The insulated steel door of an incubator hangs on two hinges. Each has one leaf on the cabinet's side and one on the door's edge, so 8,000 leaves are needed a year.

Measure from the pin's axis and the hinge's mid-height.
- The mounting faces of cabinet and door both lie 7.2 mm from the axis, in one plane when the door is shut.
- Each has two M5 threads, 22 mm from the axis and 20 mm above and below mid-height.
- The pin is 8 mm thick and holds a stack 66 mm high, with a 1.6 mm washer between the leaves.
- The door weighs about 17 kg, its centre 390 mm from the axis. The hinges are 703 mm apart, so each also takes 170 N x 390 / 703 = 94 N sideways.
- The hinge itself stops the door at 140°, against a 50 N push 780 mm from the axis.
- Up to 65 mm is free beside the cabinet.
- Spilt water and 70% ethanol reach it.

Cabinet and door offer the same face and the same threads, so one leaf can serve both: turned end for end, it becomes its own partner. It is 3 mm stainless 304, laser-cut, bent and curled, and needs no coating that would wear off at the pin.

The knuckle is curled round an 8.4 mm bore and fills half the height, less half the washer. Beside the other half the leaf is cut back to 9 mm from the axis, which clears the partner's 7.2 mm knuckle. The sideways load bends the leaf most at its screw holes: 94 N x 22 mm / 82 mm³ = 25 MPa.

The far end is bent over to form the stop. It leans at 70° to the leaf, half of the opening angle, so at 140° the two ends meet squarely and are only pressed together. The push gives 50 N x 780 / 33 mm / 2 = 590 N on each hinge, or 3.4 MPa over an end that is 58 x 3 mm between its rounded corners. It also presses the leaf's far end onto its panel, while the pin pulls the knuckle away from the panel just as hard. That bends the leaf far more than the door's weight does: at its screw holes, by at most 590 N x 22 mm / 82 mm³ = 158 MPa. Stainless 304 yields at about 205 MPa, so the leaf holds.

The model, in CadQuery:

```python
"""Hinge leaf. One leaf of a flag hinge about its pin; turned end for end it is the other leaf. The leaves' bent ends butt squarely and stop the door."""

from math import cos, radians, sin, tan
import cadquery as cq

KNUCKLE_BORE = 8.4
KNUCKLE_CURL = 300
HINGE_H = 66
WASHER_T = 1.6
HINGE_T, STOP_REACH = 3, 39.5
DOOR_OPEN = 140
KNUCKLE_R = KNUCKLE_BORE / 2 + HINGE_T
HINGE_REACH = 22
HINGE_SCREWS = 20
SIDES = (-1, 1)

half, lean = HINGE_H / 2, radians(90 - DOOR_OPEN / 2)

knuckle = (
    cq.Workplane("XZ")
    .moveTo(KNUCKLE_BORE / 2, -half)
    .rect(HINGE_T, half - WASHER_T / 2, centered=False)
    .revolve(KNUCKLE_CURL, (0, 0, 0), (0, -1, 0))
)

lug = KNUCKLE_R * cos(lean) + STOP_REACH * sin(lean)
corner = (KNUCKLE_R, STOP_REACH)
tip = (KNUCKLE_R - lug * cos(lean), STOP_REACH - lug * sin(lean))
inner_tip = (tip[0] + HINGE_T * sin(lean), tip[1] - HINGE_T * cos(lean))
inner_corner = (KNUCKLE_BORE / 2, STOP_REACH - HINGE_T * tan((radians(90) + lean) / 2))

leaf = (
    cq.Workplane("XY")
    .polyline([(KNUCKLE_R, 0), corner, tip, inner_tip, inner_corner, (KNUCKLE_BORE / 2, 0)])
    .close()
    .extrude(half, both=True)
    .edges("|Z").edges(cq.selectors.NearestToPointSelector((*corner, 0)))
    .fillet(2 * HINGE_T)
    .edges("|Z").edges(cq.selectors.NearestToPointSelector((*inner_corner, 0)))
    .fillet(HINGE_T)
)

notch = (
    cq.Workplane("XY")
    .box(KNUCKLE_R, 9, half + WASHER_T / 2, centered=False)
    .translate((0, 0, -WASHER_T / 2))
)

result = (
    knuckle.union(leaf)
    .cut(notch)
    .edges()
    .filter(lambda e: e.Length() < HINGE_T + 0.1 and e.Center().x < -KNUCKLE_R)
    .fillet(4)
    .copyWorkplane(cq.Workplane("YZ", origin=(KNUCKLE_R, 0, 0)))
    .pushPoints([(HINGE_REACH, s * HINGE_SCREWS) for s in SIDES])
    .hole(5.5, 6)
)
```
